- Joins a steering arm to the shaft of a gear motor.
- Datum: the arm's lower face, square to the shaft. The arm is 5 mm steel plate with a 22.3 mm hole.
- The shaft is 12 mm across, with a 16 mm shoulder 26 mm above the datum. Its key is 4 mm wide, reaches 7.5 mm from the axis and lies from 4 to 24 mm.
- Below the datum an M8 nut on the shaft's end, with a 16 mm washer, pulls everything against the shoulder.
- The motor's housing begins at 27 mm.
- The shaft gives 30 N m at peak, in both directions.
- 50 a year, outdoors under the robot.

The nut must clamp the hub, so it reaches from the arm's lower face to the shaft's shoulder: 26 mm, which leaves 1 mm to the motor's housing.

The key decides the material. At 6 mm radius 30 N m is 5 kN, on 1.5 x 20 mm of keyway flank: 167 MPa. S355 bears that and welds readily to the arm; aluminium would do neither well.

The lower 5 mm are turned to 22 mm, to centre in the arm's hole. Above that the hub is 30 mm across, so a 4 mm step sits on the arm, sets it square and gives the weld a corner. It also leaves 7 mm of wall outside the keyway. The 12 mm bore is reamed for a close fit on the shaft, and the keyway is broached right through, 7.8 mm from the axis, so the key never bears on its top.

The model, in build123d:

```python
"""Pitman hub."""

import math
from build123d import *

STEER_T = 5
PITMAN_KEYWAY = (4, 7.8, 0, 26)


def block(x0, x1, y0, y1, z0, z1, r=0, about=Axis.Z):
    """A pad or pocket between six planes, its edges along one axis rounded."""
    with BuildPart(mode=Mode.PRIVATE) as part:
        with Locations(((x0 + x1) / 2, (y0 + y1) / 2, (z0 + z1) / 2)):
            Box(abs(x1 - x0), abs(y1 - y0), abs(z1 - z0))
        if r:
            fillet(part.edges().filter_by(about), r)
    return part.part


def outline(corners):
    """A face through corners (u, v) or (u, v, radius)."""
    area = sum(a[0] * b[1] - b[0] * a[1] for a, b in zip(corners, [*corners[1:], corners[0]]))
    corners = list(corners if area > 0 else reversed(corners))
    points, turns = [Vector(*c[:2]) for c in corners], []
    for k, (corner, here) in enumerate(zip(corners, points)):
        if len(corner) < 3 or not corner[2]:
            turns.append([here])
            continue
        back, on = (points[k - 1] - here).normalized(), (points[(k + 1) % len(points)] - here).normalized()
        half, r = math.radians(back.get_angle(on)) / 2, corner[2]
        turns.append([here + back * r / math.tan(half), here + (back + on).normalized() * (r / math.sin(half) - r), here + on * r / math.tan(half)])
    edges = []
    for turn, following in zip(turns, [*turns[1:], turns[0]]):
        if len(turn) == 3:
            edges.append(Edge.make_three_point_arc(*turn))
        if (following[0] - turn[-1]).length > 1e-6:
            edges.append(Edge.make_line(turn[-1], following[0]))
    return Face(Wire(edges))


def turned(profile):
    """A half section of corners (radius, z) revolved about z."""
    with BuildPart(mode=Mode.PRIVATE) as part:
        with BuildSketch(Plane.XZ):
            add(outline(profile))
        revolve(axis=Axis.Z)
    return part.part


def stepped(outside, inside=(), edge=0.5):
    """The half section of a turned piece from its steps (diameter, z from, z to), with a lead-in chamfer on every edge."""
    def walk(steps, way):
        corners = []
        for k, (d, z0, z1) in enumerate(steps):
            for z, into, other in ((z0, 1, k - 1), (z1, -1, k + 1)):
                rise = way * (d - steps[other][0]) / 2 if 0 <= other < len(steps) else edge
                c = rise if rise < edge + 0.1 else edge
                corners += [(d / 2 - way * c, z), (d / 2, z + into * c)][::into] if c > 0 else [(d / 2, z)]
        return [c for k, c in enumerate(corners) if k == 0 or math.dist(c, corners[k - 1]) > 1e-6]
    return walk(outside, 1) + (walk(inside, -1)[::-1] if inside else [(0, outside[-1][2]), (0, outside[0][1])])


def pitman_hub_section():
    return stepped([(22, 0, STEER_T), (30, STEER_T, 26)], [(12, 0, 26)])


def keyway(width, reach, z0, z1):
    """DIN 6885 keyway in a hub, on +x."""
    return block(0, reach, -width / 2, width / 2, z0, z1)


with BuildPart() as part:
    add(turned(pitman_hub_section()))
    add(keyway(*PITMAN_KEYWAY), mode=Mode.SUBTRACT)

result = part.part
```
